Needed 20 times a year, this upright stiffens the free edge of a cabinet door and meets the door stop when someone leans on the shut door with 300 N. Heights are from the lower cross rail's centre-line: two cross rails, 20 mm high and 30 mm deep, are welded to its side at 0 and 554 mm, the door skin is held to its front by M6 screws at 0, 266 and 554 mm, and the stop touches its back between 276 and 330 mm. Between the latch housing and the edge of the door opening there are 28 mm, and the latch bolt slides past behind it, 30.8 mm back from the skin's inner face.

The bolt sets the depth and the latch housing the width. A 30 x 20 x 3 mm S235 tube, with its narrow side to the skin, fits both and leaves the bolt 0.8 mm.

It is sawn to 574 mm, so its ends are flush with the outer faces of the cross rails. Tube also welds squarely to them without brackets.

Three countersunk holes take M6 rivet nuts, since the wall is too thin for a good thread. The nut's 11.6 mm head just fits the 12 mm flat between the tube's 4 mm corner radii.

Leaning on the door gives at most 300 x 554 / 4 = 42 N m. At the middle hole the section modulus is about 1,200 mm³, so the stress is near 35 MPa.

The model, in CadQuery:

```python
"""Latch stile. It lies along x about its middle, with its top toward +x and the door skin's side toward -y; the lower cross rail's centre-line is at x = -277."""

import cadquery as cq

TUBE, TUBE_WALL = 30, 3
RIVET_NUT_D = 9
RIVET_NUT_HEAD = 11.6
MID_SCREW = 428
DOOR_TUBE, DOOR_TUBE_R = 20, 4
DOOR_RAILS = (162, 716)


def tube(length, width, r):
    inside = (
        cq.Workplane("XY")
        .box(length, TUBE - 2 * TUBE_WALL, width - 2 * TUBE_WALL)
        .edges("|X")
        .fillet(r - TUBE_WALL)
    )
    return cq.Workplane("XY").box(length, TUBE, width).edges("|X").fillet(r).cut(inside)


def up_from(middle, heights):
    return [z - middle for z in heights]


DOOR_MIDDLE = sum(DOOR_RAILS) / 2
STILE_L, STILE_HOLES = DOOR_RAILS[1] - DOOR_RAILS[0] + DOOR_TUBE, up_from(DOOR_MIDDLE, (*DOOR_RAILS, MID_SCREW))


def make_latch_stile():
    return (
        tube(STILE_L, DOOR_TUBE, DOOR_TUBE_R)
        .copyWorkplane(cq.Workplane("XZ", origin=(0, -TUBE / 2, 0)))
        .pushPoints([(x, 0) for x in STILE_HOLES])
        .cskHole(RIVET_NUT_D, RIVET_NUT_HEAD, 90, depth=TUBE_WALL)
    )


result = make_latch_stile()
```
